Needed 100,000 times a year, the upper half of a folding quadcopter's body covers the electronics, holds the upper ends of four arm pivots and takes 30 N from a hand on its middle. Measured from ground and centre, camera toward −y, it meets a 45.8 mm square lower body at z = 23.5 and, at x, y = ±24 mm, posts with 3.6 mm sockets floored at z = 23.7, from which 1.4 mm screws rise 4 mm. Round each post an arm's 12.4 mm eye ends at z = 27.3 and its 7.6 mm beam swings 118° anticlockwise from the diagonal, below a spring ring with two 1.2 mm pegs that rise 1.3 mm from z = 28.65 at 5.1 mm radius, 45° and 225° from the open arm; an 8 mm camera head with a 6.6 mm lens lies at the front on z = 23.5, a video board inside sheds 1 W, each arm's motor leads pass its post into the body, a switch lever 2 mm wide and 1.5 mm high stands out through the rear wall at z = 22.8 and slides from x = 7 to 9 mm, and folded blades can pass over the shell at z = 35.7.

The shell is a cover, a clamp and half of four bearings, which one ABS moulding can combine.

A pin hangs in each round cap, 3.4 mm across at its tip, and seats in the lower post. Its 1.1 mm pilot takes the screw, so the same four screws close body and pivots. Ribs beside the pin end at z = 27.5 and leave the arm 0.2 mm of float. Hexagonal sockets, 1.16 mm across flats, grip the ring's 1.2 mm pegs by crushing slightly, without glue or play.

For the hand on top, the roof is about 1.05 mm thick, though only 0.65 mm under its narrow grooves, and stepped into a mound, a cross band and sloping side ribs, which stiffen it more than a flat panel would. The grooves go below the 0.9 mm that ABS needs to fill a whole wall, but only across strips less than 1 mm wide, which the melt crosses. The highest face is at z = 35.5, under the folded blades.

Two beaded ribs and a ridge clamp the camera head. Four slots, 1.6 mm wide, let warm air out at the rear. They open upward, so the two mould halves form them without slides.

The part in build123d (millimetres):

```python
"""Top shell."""

import functools
import math
from build123d import *

WALL = 0.9  # the least that ABS fills
STOUT_WALL = 1.05  # the beams, and the shell's rim and roofs
DRAFT = 1.0  # degrees, on outer faces
FINE_DRAFT = 0.6  # degrees, in bores and on ribs
SHUT_DRAFT = 3  # degrees, on the edges of openings in which the mould's halves shut on each other, and on the beams that stop against them
PLAY = 0.1  # a side, where mouldings run on each other
SEAM = 23.5  # where the halves of body and arms meet
RIB = 0.9  # inner ribs
PIVOT = 24  # fold axes from the middle, in x and in y
ARM = 22  # fold axis to rotor axis
FOLD = 118  # degrees, from the open arm to the folded one
DIAGONAL = PIVOT * math.sqrt(2)
SIDE = 22.9  # half the body's width
NECK = 6.1  # half the width of the necks that carry the pivots
BAND_TOP = 26.5
LEDGE, LEDGE_HALF = 27.9, 21.7
TOWER_FOOT = 19.9
TOP, TOP_HALF, TOP_CORNER = 34.2, 17, 9.5  # the octagonal panel
RAMP_ANGLE, RAMP_LAND, RAMP_END = 35, 28.1, 28
RAMP_WALL = 1.15  # measured upright
RAMP_RECESS_FROM, RAMP_RECESS_W, RAMP_RECESS_DEPTH = 21.1, 4.4, 0.55
SIDE_RIB_W, SIDE_RIB_PITCH = 2.9, 5.9
GROOVE_OUT, GROOVE_IN, GROOVE_DEPTH = (14.8, 8.5), (13.7, 7.8), 0.4  # octagons: half the width, half the straight side
MOUND_FOOT, MOUND_RIM, MOUND_TOP = (11.5, 7.1), (8.8, 5.5), 34.8
PAD_TOP, PAD_GAP, PAD_PITCH = 35.2, 1.0, 4.4
PAD_WALL = 1.1
CREST_TOP, CREST_HALF, CREST_W = 35.5, 15.3, 6.9
CAP_R, CAP_FLAT_R, CAP_SHOULDER, CAP_TOP = 7.4, 5.9, 29.4, 31.2
SHROUD_R = 8.3
SHROUD_TOP = 24.2
SHROUD_CHAMFER = 0.8
CAP_ROOF = CAP_TOP - WALL
OUTLET_X, OUTLET_W, OUTLET_SILL, OUTLET_TOP = (-8.4, -SIDE_RIB_PITCH / 2, SIDE_RIB_PITCH / 2, 8.4), 1.6, 28.4, 32.8  # warm air leaves between the rear ribs
NOSE_HALF = 5.65
NOSE_FACE = 23.75
NOSE_TOP = 29
BEZEL_R, BEZEL_RIM_R, BEZEL_FACE = 4.5, 3.8, 24.7
LENS_D = 6.6
NECK_SLOT = (-3.5, 1.5)  # across each neck, clear of the stop: the motor leads' way from the pivot into the body
JOURNAL_R = 2.75
THRUST_R = 3.5
THRUST_RIB = 1.2
PIN_R, PIN_SEAT = 1.7, 23.7
END_FLOAT = 0.2  # over the arm, which the detent presses down on the journal's shoulder
DETENT_T = 0.8
PEG_AT, PEG_OUT, PEG_D, PEG_L, PEG_GRIP, PEG_COLLAR, PEG_BOSS_D = 45, 5.1, 1.2, 1.3, 0.04, 0.3, 3  # the ring's two round pegs crush the flats of hexagonal sockets in the cap
BUMP_AT = PEG_AT + 90
BUMP_H = 0.65
BUMP_PRELOAD, BUMP_LIFT = 0.2, 0.2  # the ring is bent so far with the arm at its stop, and so much further as the arm turns
PILOT_D = 1.1
CLEAR_D = 1.6
ARM_TOP = 27.3
BEAM_HALF = 3.8
EYE_R = 6.2
BEAD_R = 0.3
CRUSH = 0.1
BOARD_Z, BOARD_T = 19.8, 0.8
BOARD_TOP = BOARD_Z + BOARD_T
SWITCH_AT = (8, 17.8)
SWITCH_H = 4.4
SWITCH_TRAVEL = 2
LEVER_W = 2
LEVER_H = 1.5
LEVER_ROOM = 0.5
CAMERA_W, CAMERA_T = 8, 3.5
CAMERA_FRONT = NOSE_FACE - WALL - CAMERA_W / 2 * math.tan(math.radians(DRAFT))  # the head bears on the front wall of the nose
RIBBON_W = 6
FAR = 60  # beyond every piece


def lean(height, angle=DRAFT):
    """How far a face with that draft leans over a height."""
    return abs(height) * math.tan(math.radians(angle))


def polar(radius, angle):
    return radius * math.cos(math.radians(angle)), radius * math.sin(math.radians(angle))


def turned(*profile):
    """A solid of revolution about z, from (radius, height) points."""
    with BuildPart() as solid:
        with BuildSketch(Plane.XZ):
            Polygon(*profile, align=None)
        revolve(axis=Axis.Z)
    return solid.part


def post(radius, z0, z1, angle=FINE_DRAFT):
    """A round post that has its radius at z0 and narrows toward z1."""
    return turned((0, z0), (radius, z0), (radius - lean(z1 - z0, angle), z1), (0, z1))


def tiers(*rows):
    """A faceted solid through level rectangles (z, x0, x1, y0, y1): its front view, cut by its side view."""
    with BuildPart() as solid:
        with BuildSketch(Plane.XZ):
            Polygon(*[(r[1], r[0]) for r in rows], *[(r[2], r[0]) for r in rows[::-1]], align=None)
        extrude(amount=FAR, both=True)
        with BuildSketch(Plane.YZ):
            Polygon(*[(r[3], r[0]) for r in rows], *[(r[4], r[0]) for r in rows[::-1]], align=None)
        extrude(amount=FAR, both=True, mode=Mode.INTERSECT)
    return solid.part


def block(x0, x1, y0, y1, z0, z1, angle=DRAFT):
    """A block that has its sizes at z0 and narrows toward z1."""
    less = lean(z1 - z0, angle)
    return tiers((z0, x0, x1, y0, y1), (z1, x0 + less, x1 - less, y0 + less, y1 - less))


def squares(*rows):
    """A solid through level squares (z, half the width)."""
    return tiers(*[(z, -half, half, -half, half) for z, half in rows])


def crossed(*rows):
    """Two bars along the diagonals, from pivot to pivot, through (z, half the width)."""
    with BuildPart() as bars:
        with PolarLocations(0, 2, 45, 180):
            add(tiers(*[(z, -DIAGONAL, DIAGONAL, -half, half) for z, half in rows]))
    return bars.part


def octagons(*rows):
    """A solid through level octagons (z, half the width, half the straight side)."""
    with BuildPart() as solid:
        add(squares(*[(z, half) for z, half, _ in rows]))
        add(squares(*[(z, (half + side) / math.sqrt(2)) for z, half, side in rows]), rotation=(0, 0, 45), mode=Mode.INTERSECT)
    return solid.part


def grown(octagon, by):
    """The octagon with each face moved outward."""
    return octagon[0] + by, octagon[1] + by * math.tan(math.radians(22.5))


def prism(corners, z0, z1, angle=DRAFT):
    """A convex outline at z0, extruded with draft toward z1."""
    with BuildPart() as solid:
        with BuildSketch(Plane.XY.offset(z0)):
            Polygon(*corners, align=None)
        extrude(amount=abs(z1 - z0), dir=(0, 0, math.copysign(1, z1 - z0)), taper=angle)
    return solid.part


def pivots():
    """The four pivots, each with x along its open arm."""
    return PolarLocations(DIAGONAL, 4, 45)


def beam_sweep(half, z0, z1, draft=SHUT_DRAFT):
    """The room that a beam of that half width sweeps from stop to stop."""
    x, y = polar(-half / math.sin(math.radians(FOLD / 2)), FOLD / 2)
    rays = [polar(ARM, angle) for angle in (0, FOLD / 2, FOLD)]
    return prism([(x, y), *[(x + u, y + v) for u, v in rays]], z0, z1, draft)


def pocket_wall(z):
    """The wall round an arm's pocket, from the seam to z."""
    with BuildPart() as wall:
        add(post(EYE_R + 2 * PLAY + WALL + lean(z - SEAM, FINE_DRAFT), z, SEAM))
        add(beam_sweep(BEAM_HALF + WALL + lean(z - SEAM), z, SEAM, DRAFT))
    return wall.part


def nose(z, inset=0):
    """The camera's block, from the seam to z."""
    return block(inset - NOSE_HALF, NOSE_HALF - inset, inset - NOSE_FACE, -TOP_HALF - 1, SEAM, z)


def bezel(keep, bore=False):
    """The upper or lower half of the ring round the lens, or of its bore."""
    ring = [(BEZEL_R, SIDE), (BEZEL_R, NOSE_FACE + 0.3), (BEZEL_RIM_R, BEZEL_FACE)]
    profile = [(LENS_D / 2 + PLAY, LEDGE_HALF), (LENS_D / 2 + PLAY, BEZEL_FACE)] if bore else ring
    with BuildPart() as half:
        with Locations((0, 0, SEAM)):
            add(turned((0, profile[0][1]), *profile, (0, BEZEL_FACE)), rotation=(90, 0, 0))
        split(bisect_by=Plane.XY.offset(SEAM), keep=keep)
    return half.part


RAMP_FROM = (TOP_HALF + TOP_CORNER) / math.sqrt(2)
RAMP_HALF = (TOP_HALF - TOP_CORNER) / math.sqrt(2)


def above_ramp(drop=0, start=RAMP_FROM - 3, half=2 * NECK):
    """What lies above a corner's ramp, or above a face that much lower; x runs along the diagonal."""
    slope = math.tan(math.radians(RAMP_ANGLE))
    foot = RAMP_FROM + (TOP - RAMP_LAND) / slope
    with BuildPart() as air:
        with BuildSketch(Plane.XZ):
            Polygon((start, TOP - drop - (start - RAMP_FROM) * slope), (foot, RAMP_LAND - drop), (FAR, RAMP_LAND - drop), (FAR, FAR), (start - lean(FAR - TOP, 10), FAR), align=None)
        extrude(amount=half, both=True)
    return air.part


@functools.cache
def top_shell_skin():
    with BuildPart() as skin:
        add(squares((SEAM, SIDE), (BAND_TOP, SIDE - lean(BAND_TOP - SEAM)), (LEDGE, LEDGE_HALF)))
        add(squares((LEDGE, TOWER_FOOT), (TOP, TOP_HALF)))
        add(crossed((SEAM, NECK), (LEDGE, NECK - lean(LEDGE - SEAM)), (TOP, RAMP_HALF)))
        with PolarLocations(0, 4, 45):
            add(above_ramp(), mode=Mode.SUBTRACT)
            add(above_ramp(RAMP_RECESS_DEPTH, RAMP_RECESS_FROM, RAMP_RECESS_W / 2), mode=Mode.SUBTRACT)
        with PolarLocations(0, 4):  # three ribs on each side
            with GridLocations(SIDE_RIB_PITCH, 0, 3, 1):
                add(side_rib(SIDE_RIB_W / 2, SEAM, 0))
        with pivots():  # caps, with the shrouds under them
            add(turned((0, SEAM), (SHROUD_R, SEAM), (SHROUD_R - lean(SHROUD_TOP - SEAM), SHROUD_TOP), (CAP_R + 0.05, SHROUD_TOP + SHROUD_CHAMFER),
                       (CAP_R - 0.05, CAP_SHOULDER), (CAP_FLAT_R, CAP_TOP), (0, CAP_TOP)))
        add(nose(NOSE_TOP))
        add(bezel(Keep.TOP))
        add(panel_groove(), mode=Mode.SUBTRACT)
        add(octagons((TOP, *MOUND_FOOT), (MOUND_TOP, *MOUND_RIM), (PAD_TOP, *grown(MOUND_RIM, MOUND_TOP - PAD_TOP))))
        with GridLocations(PAD_PITCH, 0, 3, 1):  # gaps between the pads
            add(block(-PAD_GAP / 2, PAD_GAP / 2, -TOP_HALF, TOP_HALF, PAD_TOP, MOUND_TOP, 35), mode=Mode.SUBTRACT)
        add(tiers((TOP - GROOVE_DEPTH, -TOP_HALF, TOP_HALF, -CREST_W / 2 - 0.65, CREST_W / 2 + 0.65), (TOP, -TOP_HALF + 0.3, TOP_HALF - 0.3, -CREST_W / 2 - 0.5, CREST_W / 2 + 0.5),
                  (CREST_TOP, -CREST_HALF, CREST_HALF, -CREST_W / 2, CREST_W / 2)))
    return skin.part


def side_rib(half, foot, inset):
    """A sloping rib on the +y side, or the hollow in it."""
    rows = [(foot, SIDE - inset), (LEDGE - inset / 2, SIDE - inset), (TOP - inset, TOP_HALF - inset / 3)]
    angle = FINE_DRAFT if inset else DRAFT
    return tiers(*[(z, lean(z - foot, angle) - half, half - lean(z - foot, angle), TOP_HALF - 3, y - lean(z - SEAM) * (z < TOP - 2)) for z, y in rows])


def panel_groove():
    with BuildPart() as groove:
        add(octagons((TOP - GROOVE_DEPTH, *grown(GROOVE_OUT, -GROOVE_DEPTH)), (TOP, *GROOVE_OUT)))
        add(octagons((TOP - GROOVE_DEPTH, *grown(GROOVE_IN, GROOVE_DEPTH)), (TOP, *GROOVE_IN)), mode=Mode.SUBTRACT)
    return groove.part


@functools.cache
def top_shell_room():
    """The inside of the shell"""
    under_ledge, ceiling = LEDGE - WALL, TOP - STOUT_WALL
    with BuildPart() as room:
        add(squares((SEAM, SIDE - STOUT_WALL), (BAND_TOP - 0.4, SIDE - STOUT_WALL - lean(BAND_TOP - 0.4 - SEAM)), (under_ledge, LEDGE_HALF - 0.45)))
        add(squares((under_ledge, TOWER_FOOT - 0.6), (ceiling, TOP_HALF - 0.5)))
        add(crossed((SEAM, NECK - WALL), (LEDGE, NECK - WALL - lean(LEDGE - SEAM)), (ceiling, RAMP_HALF - WALL + 0.15)))
        with PolarLocations(0, 4, 45):
            add(above_ramp(RAMP_WALL), mode=Mode.SUBTRACT)
            add(above_ramp(RAMP_WALL + RAMP_RECESS_DEPTH, RAMP_RECESS_FROM - WALL, RAMP_RECESS_W / 2 + WALL / 2), mode=Mode.SUBTRACT)
        with pivots():
            add(pocket_wall(TOP), mode=Mode.SUBTRACT)
            add(block(-SHROUD_R - 1, -THRUST_R, *NECK_SLOT, SEAM, BAND_TOP))
        with PolarLocations(0, 4):
            with GridLocations(SIDE_RIB_PITCH, 0, 3, 1):
                add(side_rib(SIDE_RIB_W / 2 - WALL - 0.05, SEAM, STOUT_WALL))
        add(nose(NOSE_TOP - STOUT_WALL, WALL))
        add(octagons((ceiling, *grown(MOUND_FOOT, 0.6)), (MOUND_TOP - WALL, *grown(MOUND_RIM, -0.3)), (PAD_TOP - PAD_WALL, *grown(MOUND_RIM, -0.7))))
        add(block(-CREST_HALF - 0.3, CREST_HALF + 0.3, WALL - CREST_W / 2 - 0.7, CREST_W / 2 + 0.7 - WALL, ceiling, CREST_TOP - STOUT_WALL, 20))
    return room.part


def outlet(sill_only=False):
    """A slot in the rear face, or the part of it that lies open from above"""
    half, back, flare = OUTLET_W / 2, TOWER_FOOT - 1.4, lean(TOP - OUTLET_SILL, SHUT_DRAFT)
    with BuildPart() as slot:
        add(tiers((OUTLET_SILL, -half, half, back, TOWER_FOOT + 0.4), (TOP, -half - lean(TOP - OUTLET_SILL), half + lean(TOP - OUTLET_SILL), back - flare, TOWER_FOOT + 0.5)))
        if not sill_only:
            add(block(-half, half, TOP_HALF - 1, TOWER_FOOT, OUTLET_SILL, OUTLET_TOP))
    return slot.part


DETENT_Z = ARM_TOP - BUMP_LIFT - BUMP_PRELOAD + BUMP_H  # the underside of the detent's ring
PEG_SEAT = DETENT_Z + DETENT_T + PEG_COLLAR


def pivot_pin():
    """Hangs in each cap: the upper journal with the screw's pilot, ribs over the arm, and two bosses for the detent's pegs"""
    roof = CAP_ROOF + 0.05
    with BuildPart() as pin:
        add(post(PIN_R + lean(roof - PIN_SEAT, FINE_DRAFT), roof, PIN_SEAT))
        chamfer(pin.edges().group_by(Axis.Z)[0], 0.2)
        with PolarLocations(0, 2, BUMP_AT, 180):
            add(block(-JOURNAL_R, JOURNAL_R, -THRUST_RIB / 2, THRUST_RIB / 2, roof, ARM_TOP + END_FLOAT, FINE_DRAFT))
        add(pilot(PIN_SEAT, CAP_ROOF), mode=Mode.SUBTRACT)
        with PolarLocations(PEG_OUT, 2, PEG_AT):
            add(post(PEG_BOSS_D / 2, CAP_ROOF, PEG_SEAT))
        with BuildSketch(Plane.XY.offset(PEG_SEAT)):
            with PolarLocations(PEG_OUT, 2, PEG_AT):
                RegularPolygon((PEG_D - PEG_GRIP) / 2, 6, major_radius=False)
        extrude(amount=PEG_L + PLAY, mode=Mode.SUBTRACT)
    return pin.part


def camera_bead(root, tip):
    """An upright crush bead that reaches CRUSH past a face of the camera head and ends in a lead-in"""
    neck = tip + math.copysign(0.8, root - tip)
    return turned((0, root), (BEAD_R + lean(neck - root, FINE_DRAFT), root), (BEAD_R, neck), (0.05, tip), (0, tip))


CAMERA_BACK, BEAD_OFF = CAMERA_T - CAMERA_FRONT, BEAD_R - CRUSH


def camera_clamp():
    """Two ribs press the upper half of the camera head forward, one on each side of its ribbon, and a ridge presses it down"""
    roof, foot, top = NOSE_TOP - WALL / 2, SEAM + 1, SEAM + CAMERA_W / 2
    with BuildPart() as clamp:
        add(block(RIBBON_W / 2 + 0.2, NOSE_HALF - WALL / 2, CAMERA_BACK + PLAY, CAMERA_BACK + PLAY + STOUT_WALL, roof + 2, foot, FINE_DRAFT))
        with Locations((CAMERA_W / 2 - BEAD_R - PLAY, CAMERA_BACK + BEAD_OFF)):
            add(camera_bead(roof, foot))
        mirror(about=Plane.YZ)
        add(block(-RIB, RIB, -CAMERA_FRONT - 0.3, CAMERA_BACK - 0.3, roof, top - CRUSH, 30))
        add(top_shell_skin(), mode=Mode.INTERSECT)
    return clamp.part


LEVER_Z = BOARD_TOP + SWITCH_H / 2


def lever_slot(way):
    """Where the switch's lever passes the rear wall, above the seam if way is 1 and below it if -1"""
    half = (LEVER_W + SWITCH_TRAVEL) / 2 + LEVER_ROOM
    return block(SWITCH_AT[0] - half, SWITCH_AT[0] + half, LEDGE_HALF, NOSE_FACE, SEAM, LEVER_Z + way * (LEVER_H / 2 + LEVER_ROOM), SHUT_DRAFT)


@functools.cache
def make_top_shell():
    eye = EYE_R + 2 * PLAY
    with BuildPart() as shell:
        add(top_shell_skin())
        add(top_shell_room(), mode=Mode.SUBTRACT)
        add(bezel(Keep.TOP, bore=True), mode=Mode.SUBTRACT)
        with pivots():
            add(beam_sweep(BEAM_HALF, SEAM, ARM_TOP + END_FLOAT), mode=Mode.SUBTRACT)
            add(turned((0, SEAM), (eye, SEAM), (eye - lean(CAP_SHOULDER - 0.2 - SEAM, FINE_DRAFT), CAP_SHOULDER - 0.2), (CAP_FLAT_R - 0.45, CAP_ROOF), (0, CAP_ROOF)), mode=Mode.SUBTRACT)
            add(ramp_end(), mode=Mode.SUBTRACT)
            add(pivot_pin())
        add(camera_clamp())
        with Locations(*[(x, 0) for x in OUTLET_X]):
            add(outlet(), mode=Mode.SUBTRACT)
        add(lever_slot(1), mode=Mode.SUBTRACT)
    return shell.part


def ramp_end():
    """Cuts the neck short beside the cap, over the swinging beam."""
    with BuildPart() as cut:
        add(block(RAMP_END - DIAGONAL, 1, 0, 2 * NECK, ARM_TOP + END_FLOAT, CAP_SHOULDER - 0.5, 0))
        add(turned((0, SHROUD_TOP + SHROUD_CHAMFER), (CAP_R + 0.05, SHROUD_TOP + SHROUD_CHAMFER), (CAP_R - 0.05, CAP_SHOULDER), (0, CAP_SHOULDER)), mode=Mode.SUBTRACT)
    return cut.part


def pilot(mouth, end):
    """The cored hole for a thread-forming screw, with a lead-in"""
    lead_in = mouth + math.copysign((CLEAR_D - PILOT_D) / 2, end - mouth)
    more = lean(end - lead_in, FINE_DRAFT) / 3
    return turned((0, mouth), (CLEAR_D / 2, mouth), (PILOT_D / 2 + more, lead_in), (PILOT_D / 2 - 2 * more, end), (0, end))


result = make_top_shell()
```
